- The fixed ring round the gear of a hollow robot joint. Heights count from the joint's output face towards the motor.
- Output bearing: crossed roller, 80 mm outside, from 15 to 28 mm. A screwed plate 110 mm across clamps its outer ring at 15 mm, by twelve M4 on a 96 mm circle.
- Gear: a toothed ring 85 mm across and 10 mm thick, its back at 60 mm, held by sixteen M4 on a 76 mm circle that come from the motor side. Its thin cup, 64 mm across, turns and flexes inside, and needs 2 mm all round.
- The motor housing, 110 mm across, centres in the same 85 mm bore, 2 mm deep.
- Torque 229 N m at peak, tilting load 140 N m.
- Greased inside. Six a year.

Bearing and toothed ring must share one axis, so one piece holds both: an 80 mm seat from one end and an 85 mm seat from the other. Between them the bore is 68 mm. That gives the cup its 2 mm all round, and leaves a 6 mm shoulder behind the bearing.

The front ends at 15.15 mm, 0.15 mm behind the bearing's face, so the plate always clamps the bearing first. The back ends at 61.9 mm, which leaves the 85 mm bore 1.9 mm deep above the toothed ring for the motor's spigot.

The gear's sixteen threads are 13 mm deep and the plate's twelve 10 mm. All are blind, so grease can't leave along them. 7075-T6 gives these small threads strength. The outside is 110 mm like its neighbours. It is turned in two set-ups, drilled and painted.

The part in CadQuery (millimetres):

```python
"""Small gear housing."""

import cadquery as cq

PITCH = {4: 0.7}
LEAD = 0.5
D = 110
BEARING_D = 80
GEAR_D, GEAR_WIDTH, GEAR_LENGTH, GEAR_CUP = 85, 10, 30, 64
RIM_BOLTS, RIM_M, RIM_COUNT = 76, 4, 16
PLATE_BOLTS, PLATE_COUNT = 96, 12
ROLLER_Z = 15
ROLLER_W = 13
BOSS_Z = 30
CUP_ROOM = 4
NIP = 0.15  # a hub or a housing ends so far short of its plate, which thus clamps even a bearing ring that is 0.12 under its width, before the screws draw it home
PILOT_H = 2


def tapped(plane, d, count, first, m, depth):
    """Cutters for a bolt circle of tapped holes along the plane's normal; a blind one is drilled two pitches deeper."""
    drill_d = m - PITCH[m]
    drilled = depth + 2 * PITCH[m]
    hole = (
        cq.Workplane("XZ")
        .polyline([
            (0, 0),
            (m / 2, 0),
            (m / 2, depth),
            (drill_d / 2, depth),
            (drill_d / 2, drilled),
            (0, drilled + 0.18 * drill_d),
        ])
        .close()
        .revolve(360, (0, 0, 0), (0, 1, 0))
        .val()
    )
    return (
        cq.Workplane(plane)
        .polarArray(d / 2, first, 360, count)
        .eachpoint(lambda loc: hole.moved(loc), useLocalCoordinates=True)
    )


back = BOSS_Z + GEAR_LENGTH
seat, z0, z1 = back - GEAR_WIDTH, ROLLER_Z + NIP, back + PILOT_H - 0.1
room = max(GEAR_CUP + CUP_ROOM, BEARING_D - 12)
roller_top = ROLLER_Z + ROLLER_W

# the body, with its seats for the bearing and the circular spline
housing = (
    cq.Workplane("XY", origin=(0, 0, z0))
    .circle(D / 2)
    .circle(room / 2)
    .extrude(z1 - z0)
    .cut(cq.Workplane("XY", origin=(0, 0, z0)).circle(BEARING_D / 2).extrude(roller_top - z0))
    .cut(cq.Workplane("XY", origin=(0, 0, seat)).circle(GEAR_D / 2).extrude(z1 - seat))
    .faces("<Z or >Z")
    .edges()
    .chamfer(LEAD)
)

plate_plane = cq.Plane(origin=(0, 0, z0), xDir=(1, 0, 0), normal=(0, 0, 1))
housing = housing.cut(tapped(plate_plane, PLATE_BOLTS, PLATE_COUNT, 0, 4, 10))

# The circular spline's screws. Like the flexspline's they are of class 12.9, and carry the torque by friction
spline_plane = cq.Plane(origin=(0, 0, seat), xDir=(1, 0, 0), normal=(0, 0, -1))
housing = housing.cut(tapped(spline_plane, RIM_BOLTS, RIM_COUNT, 180 / RIM_COUNT, RIM_M, 13))

result = housing
```
